Behind this cover lie the air tubes and sensor leads of an egg-tray gripper. A fitter takes it off to reach them. Datum: centre of the robot's tool flange, y toward the trays, z up, mm.

- The gripper's beam has its top at z −14 and its rear edge at y −110. M5 threads wait at x ±150, y −95.
- Two ribs offer rear faces at y −188.5, from z −88 down, with M5 threads at x ±202, z −104 and −272.
- Fixed covers begin at x ±216 on both sides. The panel below has a lip at z −294.5.
- It carries a pull knob with an M6 stud.
- Rinsed daily above food; no load but handling.
- 100 a year.

A cover that is rinsed and handled wants a skin that needs no paint, so I take 304 sheet. At 1.52 mm the hatch weighs about 1.7 kg, and a fitter can hold it with one hand while undoing the last screw.

One strip with two bends does the job. It lies on the beam's top, slopes down at about 40° past the rear edge, and then hangs flat against the ribs. The slope lets water run off, and the bends stiffen the sheet across its width.

It is 428 mm wide, which leaves 2 mm to the covers on either side. It ends at z −286, 8.5 mm above the panel's lip, so it lifts away without catching.

Six 5.5 mm holes meet the threads in beam and ribs. The knob's hole is at x 165, z −248, low down and clear of the ribs. Laser cutting makes every hole before bending.

The part in CadQuery (millimetres):

```python
"""Hatch."""

import math
import cadquery as cq

CLEARANCE = {3: 3.4, 4: 4.5, 5: 5.5, 6: 6.6, 8: 9, 10: 11, 12: 13.5, 16: 17.5, 20: 22}  # ISO 273 medium

THIN = 1.52
ADAPTER_T = 14
BEAM_BACK = -110
BEAM_TOP = -ADAPTER_T
COVER_Y = -190
COVER_KNEE = -76
COVER_SEAM = 215
HATCH_FOOT = -292
COVER_INSET = 13

top = BEAM_TOP + THIN
foot = HATCH_FOOT + 6
slope = math.atan2(top - COVER_KNEE, BEAM_BACK - 6 - COVER_Y)

# the two bends as (y, z), on the outer and the inner face of the sheet
outer = [(BEAM_BACK - 6, top), (COVER_Y, COVER_KNEE)]
inner = [
    (BEAM_BACK - 6 + THIN * math.tan(slope / 2), BEAM_TOP),
    (COVER_Y + THIN, COVER_KNEE - THIN * math.tan(math.pi / 4 - slope / 2)),
]


def bend_edges(bends):
    first, second = [cq.selectors.NearestToPointSelector((0, y, z)) for y, z in bends]
    return first + second


cover = (
    cq.Workplane("YZ")
    .polyline([(-87, top), *outer, (COVER_Y, foot), (COVER_Y + THIN, foot), *reversed(inner), (-87, BEAM_TOP)])
    .close()
    .extrude(COVER_SEAM - 1, both=True)
    .edges(bend_edges(outer))
    .fillet(2 * THIN)
    .edges(bend_edges(inner))
    .fillet(THIN)
)

# screws and knob in the back, then screws in the top
back = cq.Workplane("XZ", origin=(0, COVER_Y, 0))
result = (
    cover.copyWorkplane(back)
    .pushPoints([(i * (COVER_SEAM - COVER_INSET), z) for i in (1, -1) for z in (-104, -272)])
    .hole(CLEARANCE[5], THIN + 1)
    .copyWorkplane(back)
    .pushPoints([(165, -248)])
    .hole(CLEARANCE[6], THIN + 1)
    .copyWorkplane(cq.Workplane("XY", origin=(0, 0, top)))
    .pushPoints([(-150, -95), (150, -95)])
    .hole(CLEARANCE[5], THIN + 1)
)
```
